- On a suction head, a cup plate slides in from the end like a drawer. This part stops it sliding out, and must come off quickly when the plate is changed.
- Datum: the top edge of the head's end face, at mid-width.
- Head: flat top and flat vertical end, with a 4 mm round between them.
- Cup plate: 8 mm thick, flush with the end face, its underside 38.5 mm below the datum.
- In the end face, 16 mm down: one M8 thread at the middle, and a 6 mm dowel 31 mm to each side, standing 4 mm out.
- Load: the plate with its tubes, cups and 8 kg of fruit weighs about 20 kg. A normal turn shakes it endwise at 1.8 m/s², so 36 N; an emergency stop at 8 m/s², so 160 N.
- Wet, with fruit juice.
- One at each end of two heads: 80 a year.

The load is at most 160 N, in an emergency stop. Even at the cup plate's lower edge, 22.5 mm below the screw, that bends the leg with only 3.6 N m, or 29 MPa across the row of holes, and the steel yields above 200 MPa. So quick removal decides the shape. One M8 screw or knob in the middle holds the clamp, and the two dowels keep it from turning. Undo one thing and it comes off.

It is 3 mm stainless steel 304, laser cut 104 mm wide, folded and left unpainted. Painted S235 is wrong for this wet place: the knob and the dowels rub the paint off at each plate change, juice rusts the bare steel, and flakes can fall on the fruit. The front leg hangs 40.5 mm down the end face. That covers the full thickness of the cup plate and 2 mm more, so the plate can't slip under it. The holes are 9 mm for the screw and 6.6 for the dowels, loose enough to drop on by hand.

The sheet then bends over the head's top and runs back 35 mm. The inside radius of 3 mm clears the head's 4 mm round, so both legs lie flat. The rear edge turns up 19 mm.

CAD program (FreeCAD, mm):

```python
"""Head clamp."""

import math

import FreeCAD as App
import Part
from FreeCAD import Vector

SHEET = 3  # stainless steel 304, unpainted
PLENUM_H, SEAM, PATTERN_T = 30, 0.5, 8
HEAD_T = PLENUM_H + SEAM + PATTERN_T
CLAMP_W, CLAMP_PIN, CLAMP_DROP = 104, 31, 16
CLEAR = {5: 5.5, 6: 6.6, 8: 9, 10: 11}  # ISO 273 medium clearance holes
Y = Vector(0, 1, 0)
BOTH = (-1, 1)


def drill(shape, d, points, way, depth):
    return shape.cut([Part.makeCylinder(d / 2, depth, p, way) for p in points])


def point(y, z):
    """A point of the section, on the clamp's low x side."""
    return Vector(-CLAMP_W / 2, y, z)


def line(a, b):
    return Part.LineSegment(point(*a), point(*b)).toShape()


def bend(centre, r, start, end):
    """Arc of the section about centre, between two angles in degrees from +y towards +z."""
    angles = [math.radians(a) for a in (start, (start + end) / 2, end)]
    return Part.Arc(*[point(centre[0] + r * math.cos(a), centre[1] + r * math.sin(a)) for a in angles]).toShape()


# Sheet with square bends of inside radius SHEET
t = SHEET
bottom, depth, top = -HEAD_T - 2, 35, 19
lower = (t, -t)
upper = (depth - 2 * t, 2 * t)
section = Part.Wire([
    line((0, bottom), (0, -t)),
    bend(lower, t, 180, 90),
    line((t, 0), (depth - 2 * t, 0)),
    bend(upper, 2 * t, -90, 0),
    line((depth, 2 * t), (depth, top)),
    line((depth, top), (depth - t, top)),
    line((depth - t, top), (depth - t, 2 * t)),
    bend(upper, t, 0, -90),
    line((depth - 2 * t, t), (t, t)),
    bend(lower, 2 * t, 90, 180),
    line((-t, -t), (-t, bottom)),
    line((-t, bottom), (0, bottom)),
])
clamp = Part.Face(section).extrude(Vector(CLAMP_W, 0, 0))

clamp = drill(clamp, CLEAR[8], [Vector(0, 0, -CLAMP_DROP)], -Y, SHEET)
clamp = drill(clamp, CLEAR[6], [Vector(k * CLAMP_PIN, 0, -CLAMP_DROP) for k in BOTH], -Y, SHEET)

result = clamp
Part.show(result)
```
